Three slanted struts carry a solar roof of about 6 kg above a walking machine. In each strut an 8 mm round rod comes down from the roof and ends inside a bent channel, which is 12 mm wide inside and open on one side. The channel's lower part holds a 12 mm tube on the same axis.

The part wanted here fills the space between rod and channel, so that the two become one rigid piece with the rod in line with the tube. It ends flush with the channel's upper end. From there the rod reaches down nearly 27 mm in the shortest case. Rod and channel are both of stainless steel 304.

Besides its share of the weight, the joint takes knocks from people who handle the roof. Six a year.

A plain piece of tube does this. Outside it has the channel's 12 mm, so it touches both legs and puts the rod on the lower tube's axis. Inside it has the rod's 8 mm. The bore is nominally the rod's own size, so it has to be eased until the rod slides in.

The length is 25 mm. The shortest overlap is nearly 27, so the rod supports the ferrule over its whole length in all three struts, and one length serves them all. It is also three times the rod's thickness, which keeps the rod from rocking when someone pushes the roof.

I saw it from stainless 304 tube, 12 × 2 mm. Being the same steel as rod and channel, it can be TIG welded to both without a special filler, and the 2 mm wall stands that heat. Nothing else needs machining.

The part in FreeCAD (millimetres):

```python
"""Strut ferrule."""

import FreeCAD as App
import Part
from FreeCAD import Vector

STRUT_D = 12
STRUT_ROD_D = 8

d = STRUT_D
bore = STRUT_ROD_D
length = 25

result = Part.makeCylinder(d / 2, length).cut(Part.makeCylinder(bore / 2, length))
Part.show(result)
```
